A cam shifts a pool cleaner's steering slide through this follower and two springs. Datum: x rearward from the slide's shaft axis, depth inward from its outer face, cam on a lobe.

- Roller: 10 diameter, 10 long, bore 5.8, axis at x 50.25, depth 20 to 30. It is reached through a slot 10.8 high in a wall at depth 17.2 to 19.6. The cam bears on it at depth 20.6 to 27.1, and a fixed rib at depth 30.5 keeps it on its pin.
- Springs: 8 diameter, axes at depth 10.5, 5.2 above and below the roller's height. The lower starts on the slide at x 14.4, the upper on a fixed fin at x 19. Hold both at 31.6 long, 17 N each.
- Slide: outer plate to depth 2.2; on it a bed along each spring, 1.8 wide, from x 20 to 41.3, to depth 6.3; rear wall from x 54, to depth 14.5. Stand 1.2 before that wall, and draw the slide back by it.
- Room: 11.8 above and below.

Travel is 5.3 rearward. The roller takes up to 60 N. Wet sand, no grease. 20,000 a year.

Two springs must push one part, side by side and without buckling. So the follower is a tray with two channels, 8.4 mm wide, and a 2 mm wall between them. The slide's beds guard their open side. The springs start at different places, so they end at different places: the lower against a cross wall at x 46, the upper against the rear wall at 50.6. That rear wall stands 1.2 mm before the slide's. The cam can overrun by that much, and on the way back the wall takes the slide along.

The tray's 2.3 mm floor passes behind the slide's rear wall and carries the roller's pin. Acetal slides wet without grease, so pin and tray are one moulding.

The pin is 5.6 mm thick with a 2.8 mm hollow against sinking. With 60 N about 4 mm from its shoulder it sees 15 MPa. A thicker foot passes the slot and stops the roller; the rib beyond the tip keeps it on.

The model, in CadQuery:

```python
"""Cam follower. A tray with a channel for each spring and the roller's pin on its back, in the slide's coordinates; it draws the slide back by its rear wall.
The origin is on the slide's shaft axis, at its outer face: x rearward, y down, z the depth. Places among the constants count from the front axle and from the machine's middle."""

import math
import cadquery as cq

WALL = 2.4
DRAFT_ANGLE = 0.6
DRAFT = math.tan(math.radians(DRAFT_ANGLE))
FINE, COARSE = 1, 1.25  # modules
PINION = 12
FORWARD_RING = 152
LARGE_GEAR, LARGE_PINION, IDLER, COUPLING = 36, 20, 24, 22  # 41.8 to 1 from turbine to wheel
DRIVE_X = -FINE * (FORWARD_RING - PINION) / 2
STEER_TRAVEL = 4.1  # of the slide, from stop to stop; it swings the left pinion from ring to ring
OVERTRAVEL = 1.2  # the cam drives its follower so much further, into a spring
SMALL_X = DRIVE_X + COARSE * (IDLER + COUPLING) / 2
LARGE_X = SMALL_X + COARSE * (IDLER + LARGE_PINION) / 2
TURBINE_X = LARGE_X + FINE * (LARGE_GEAR + PINION) / 2
BODY_HALF = 101.5
POCKET_Y = 82
SLIDE_HALF = 11.5
SLIDE_WALL = 2.2
SLIDE_HOOK = -16
SLIDE_FACE = BODY_HALF + 0.1
CAM_R = 25
ROLLER_D = 10
ROLLER_PIN = 5.6
ROLLER_L = 10
ROLLER_X = TURBINE_X - CAM_R - ROLLER_D / 2
ROLLER_Y = POCKET_Y - ROLLER_L - 0.4
SPRING_D = 8
SPRING_L = 31.6
SPRING_Y = 91.1
SPRING_Z = 5.2
FIN_SEAT = -51  # the upper spring returns the follower, from a fin of the lower body
SLIDE_SEAT = FIN_SEAT - STEER_TRAVEL - 0.5  # the lower one holds the slide on its front stop, and yields to a stone
SPRING_SEATS = [(SLIDE_SEAT, -SPRING_Z), (FIN_SEAT, SPRING_Z)]


def block(x0, x1, y0, y1, z0, z1):
    """A box of these sizes at z0, whose sides draw in toward z1."""
    return (
        cq.Workplane("XY", origin=((x0 + x1) / 2, (y0 + y1) / 2, z0))
        .rect(abs(x1 - x0), abs(y1 - y0))
        .extrude(z1 - z0, taper=DRAFT_ANGLE)
    )


def peg(x, z0, z1, d):
    """A round pin along z, d across at its start, that draws in by the draft."""
    end = d / 2 - DRAFT * (z1 - z0)
    return (
        cq.Workplane("XZ", origin=(x, 0, 0))
        .polyline([(0, z0), (d / 2, z0), (end, z1), (0, z1)])
        .close()
        .revolve(360, (0, 0, 0), (0, 1, 0))
    )


SPRING_DEPTH = SLIDE_FACE - SPRING_Y
CHANNEL = SPRING_D / 2 + 0.2  # half the room round a spring
FOLLOWER_BACK = SLIDE_FACE - POCKET_Y - WALL - 0.2

roller, rear, front = ROLLER_X - DRIVE_X, SLIDE_HOOK - OVERTRAVEL - DRIVE_X, FIN_SEAT + 1 - DRIVE_X
floor, rim, side_wall = SPRING_DEPTH + CHANNEL, SLIDE_WALL + 0.2, SPRING_Z + CHANNEL
shoulder, tip = SLIDE_FACE - ROLLER_Y - ROLLER_L - 0.2, SLIDE_FACE - ROLLER_Y


def wall(x0, x1, y0, y1):
    return block(x0, x1, y0, y1, FOLLOWER_BACK, rim)


follower = block(
    front, roller + ROLLER_PIN / 2 + 1.2, -side_wall - 0.5, side_wall + 0.5, FOLLOWER_BACK, floor
).union(wall(front + 0.5, roller - 2.6, CHANNEL - SPRING_Z, SPRING_Z - CHANNEL))
for x, z in SPRING_SEATS:
    head, side = x + SPRING_L - DRIVE_X - 0.07, -math.copysign(1, z)
    follower = follower.union(
        wall(SLIDE_SEAT - 2 - DRIVE_X, rear + 0.07, side * side_wall, side * SLIDE_HALF)
    ).union(wall(rear - SLIDE_WALL - 0.07, rear + 0.07, side * 2.6, side * (side_wall + 1)))
    if head < rear - 2 * SLIDE_WALL:
        follower = follower.union(wall(head, head + SLIDE_WALL - 0.4, 0, side * (side_wall + 1)))

follower = (
    follower.union(peg(roller, FOLLOWER_BACK, shoulder, ROLLER_PIN + 1.9))
    .union(peg(roller, shoulder, tip, ROLLER_PIN))
    .faces(">Z")
    .edges()
    .chamfer(0.4)
    .cut(peg(roller, floor, tip - 2, 2.8))
)

result = follower
```
